- One phase coil of a line reactor: 0.074 mH within 10 %, 500 A continuous at 50 Hz with harmonics, and 10 kA for 1 s.
- The limb inside it is 60 x 75 mm, with about 12 mm of gaps in all.
- Datum: the limb's axis. The first turn lies on a terminal bar 40 mm wide, whose front face is 60.5 mm ahead. Spacers hold it 37.5 mm out at each side and 47.5 mm behind.
- It also bears on the former's corners, which are rounded to 2.5 mm. The former's faces are 32.5 mm to each side, 45.5 mm ahead and 42.5 mm behind.
- The coil space is 174 mm high. Leave at least 6.3 mm of creepage at each end.
- The next coil's axis is 120 mm away. Keep 8 mm of air between coils, each with 0.8 mm of wrapping.
- At most 180 W at 50 Hz, cooled by rising air.
- 1,800 a year.

Twelve turns give 4π·10⁻⁷ × 144 × 0.0045/0.012 = 0.068 mH, and fringing at the gaps adds roughly a tenth. Eleven or thirteen turns would miss by about 15 % or more.

I use copper foil nearly as wide as the coil is high. Each turn is one layer, heat leaves along the metal to both ends, and 1.25 mm is thin enough to keep harmonic losses low. A width of 160 mm leaves 7 mm at each end. The section is 200 mm², or 2.5 A/mm². A mean turn of 0.377 m gives about 150 W hot, and 10 kA for 1 s adds about 19 K.

Foil and aramid paper build up to 17 mm, within the 17.7 mm that the next coil allows.

Foil under tension can't follow a hollow, so the outline is convex throughout: flat over the bar, round cheeks of 52 mm radius, straight sides and 19.5 mm rear corners. Vacuum impregnation bonds the turns.

CAD program (FreeCAD, mm):

```python
"""Winding."""

from math import atan2, pi, sqrt
import FreeCAD as App
import Part
from FreeCAD import Vector

LIMB = 60  # width of a limb and height of a yoke
STACK = 75
TIE_T = 3
TIE_Y = STACK / 2 + TIE_T
FOIL_W = 160
BUILD = 17  # foil and turn paper
WEDGE_T = 3
FORMER_PLAY = 0.5  # beside the limb, which keeps the outer coils upright where they overhang the yokes
FORMER_WALL = 2
DUCT_W, DUCT_T = 10, 5
EYE_R, CHEEK_R = 19.5, 52  # the first turn behind and in front, where it bears on the former's corners
NOSE_R = 2  # the first turn over the start bar's edges
BAR_W, BAR_T = 40, 5  # half-hard copper
BAR_EDGE = 1
FORMER_SIDE = LIMB / 2 + FORMER_PLAY + FORMER_WALL
FORMER_FRONT = TIE_Y + WEDGE_T + FORMER_WALL
FORMER_REAR = TIE_Y + FORMER_WALL
EYE_SIDE = FORMER_SIDE + DUCT_T
EYE_FRONT = FORMER_FRONT + DUCT_W + BAR_T
EYE_REAR = FORMER_REAR + DUCT_T
NOSE_FLAT = BAR_W / 2 - BAR_EDGE
CHEEK_X = NOSE_FLAT + CHEEK_R - EYE_SIDE  # from the cheek's centre across to the bar's edge
CHEEK_Y = EYE_FRONT - NOSE_R - sqrt((CHEEK_R - NOSE_R) ** 2 - CHEEK_X ** 2)


def arc(x, y, radius, start, end):
    return Part.Arc(Part.Circle(Vector(x, y, 0), Vector(0, 0, 1), radius), start, end)


def coil_outline(out, nose, radius):
    """A turn `out` outside the eye: flat at `nose`, over the bar's edges at `radius`, then taut to the round cheeks."""
    cheek_r, ahead = CHEEK_R + out, nose - radius - CHEEK_Y
    taut = sqrt(round(CHEEK_X ** 2 + ahead ** 2 - (cheek_r - radius) ** 2, 6))
    turn = atan2(CHEEK_X, ahead) + atan2(taut, cheek_r - radius)

    edge = arc(NOSE_FLAT, radius - nose, radius, -pi / 2, turn - pi / 2)
    cheek = arc(EYE_SIDE - CHEEK_R, -CHEEK_Y, cheek_r, turn - pi / 2, 0)
    corner = arc(EYE_SIDE - EYE_R, EYE_REAR - EYE_R, EYE_R + out, 0, pi / 2)
    side = Part.LineSegment(cheek.EndPoint, corner.StartPoint)
    half = [edge]
    if taut:
        half.append(Part.LineSegment(edge.EndPoint, cheek.StartPoint))
    half += [cheek, side, corner]
    half = [curve.toShape() for curve in half]
    mirrored = [e.mirror(Vector(0, 0, 0), Vector(1, 0, 0)) for e in reversed(half)]

    rear, front = [
        Part.makeLine(end, Vector(-end.x, end.y, 0))
        for end in (corner.EndPoint, edge.StartPoint)
    ]
    return Part.Face(Part.Wire(half + [rear] + mirrored + [front]))


def foil_outline(out):
    return coil_outline(out, EYE_FRONT + out, NOSE_R + out)


inside = foil_outline(0)
outside = foil_outline(BUILD)
height = Vector(0, 0, FOIL_W)

layer = outside.extrude(height).cut(inside.extrude(height))

result = layer
Part.show(result)
```
